Behind a hatch in the vehicle's side we need a panel for everything the user touches. x is measured outward from the vehicle's middle, y along it, z from the ground.

The hatch opening is 176 x 99 mm, centred at y = 0, z = 228, in a wall whose inner face is x = 248.5. A frame tube runs above, outer face x = 202.5, z = 272 to 297. A drive wheel turns below, x = 160 to 200, its top reaching z = 170; fingers must not get to it.

To be mounted, at (y, z): two M20 barrels (-62, 254) and (68, 254); an M18 sensor (-27, 254); a snap-in fuse block, cut-out 56 x 22, (22, 254); a battery plug on two M3 screws, (-28, 209 ± 9.5); two 20 mm cable bushings (±68, 209). Someone may tug the plug with 100 N. 150 a year.

The frame tube is the only support, so the panel hangs from it: a 3 mm S235 sheet, 170 mm long, lapping the tube's outer face by 18 mm, where it is welded.

Its lower edge is folded outward at z = 174, above the wheel's highest point. This lip reaches x = 241.5 and leaves 7 mm to the wall, too little for a finger. It also stiffens the free edge.

The upper row of openings is the weak line. Of 170 mm, only 55 mm of sheet remain at z = 254. A 100 N tug on the plug, 45 mm lower, makes 4.5 N m there, or about 55 MPa. A thinner sheet of 1.5 mm would see four times that.

All openings are laser cut, with 0.3 mm over the barrels and the sensor. Only the plug's two M3 holes are drilled and tapped. The lip's outer corners are rounded to 6 mm.

The part in FreeCAD (millimetres):

```python
"""Service panel. X here is the brief's y, Y is its z (height from the ground), and Z points outward from the frame tube's outer face, x = 202.5."""

import math

import FreeCAD as App
import Part
from FreeCAD import Vector

GROMMET_HOLE = 20
PANEL_L, PANEL_Z, PANEL_T, PANEL_LIP = 170, (174, 290), 3, 39  # service panel behind the hatch; its lip keeps hands off the wheel
PANEL_ROW_Z, PLUG_Z = 254, 209  # a finger fits above and below the battery plug
RELEASE_AT, HATCH_SWITCH_AT, FUSE_AT, CHARGE_AT = [(y, PANEL_ROW_Z) for y in (-62, -27, 22, 68)]  # (y, z)
PLUG_AT, PLUG_SCREW_DZ, PANEL_GROMMET_Y = (-28, PLUG_Z), 9.5, 68
FUSE_CUT = (56, 22)
BARREL_D = 20
HATCH_SWITCH_D = 18

t, (low, top) = PANEL_T, PANEL_Z


def point(y, z):
    """Point of the section, at the panel's -X end."""
    return Vector(-PANEL_L / 2, y, z)


def bend(start, end, radius):
    """Quarter arc of the bend between the panel and its lip."""
    middle = radius * math.sqrt(0.5)
    return Part.Arc(start, point(low + 2 * t - middle, 2 * t - middle), end).toShape()


def hole(at, radius):
    """Cutter for a round hole through the panel."""
    return Part.makeCylinder(radius, 4 * t, Vector(*at, -2 * t))


# the bend has an inside radius of one thickness
outer = [point(top, 0), point(low + 2 * t, 0), point(low, 2 * t), point(low, PANEL_LIP)]
inner = [point(low + t, PANEL_LIP), point(low + t, 2 * t), point(low + 2 * t, t), point(top, t)]
section = Part.Wire([
    Part.makeLine(outer[0], outer[1]),
    bend(outer[1], outer[2], 2 * t),
    Part.makeLine(outer[2], outer[3]),
    Part.makeLine(outer[3], inner[0]),
    Part.makeLine(inner[0], inner[1]),
    bend(inner[1], inner[2], t),
    Part.makeLine(inner[2], inner[3]),
    Part.makeLine(inner[3], outer[0]),
])
panel = Part.Face(section).extrude(Vector(PANEL_L, 0, 0))

# free corners of the lip
corners = [
    e for e in panel.Edges
    if abs(e.CenterOfMass.z - PANEL_LIP) < 1e-4 and abs(abs(e.CenterOfMass.x) - PANEL_L / 2) < 1e-4
]
panel = panel.makeFillet(6, corners)

cuts = [hole(at, BARREL_D / 2 + 0.15) for at in (RELEASE_AT, CHARGE_AT)]
cuts.append(hole(HATCH_SWITCH_AT, HATCH_SWITCH_D / 2 + 0.15))
cuts += [hole((y, PLUG_Z), GROMMET_HOLE / 2) for y in (PANEL_GROMMET_Y, -PANEL_GROMMET_Y)]
cuts.append(Part.makeBox(*FUSE_CUT, 4 * t, Vector(FUSE_AT[0] - FUSE_CUT[0] / 2, FUSE_AT[1] - FUSE_CUT[1] / 2, -2 * t)))
cuts += [hole((PLUG_AT[0], PLUG_AT[1] + dz), 3 / 2) for dz in (-PLUG_SCREW_DZ, PLUG_SCREW_DZ)]  # M3

result = panel.cut(cuts)
Part.show(result)
```
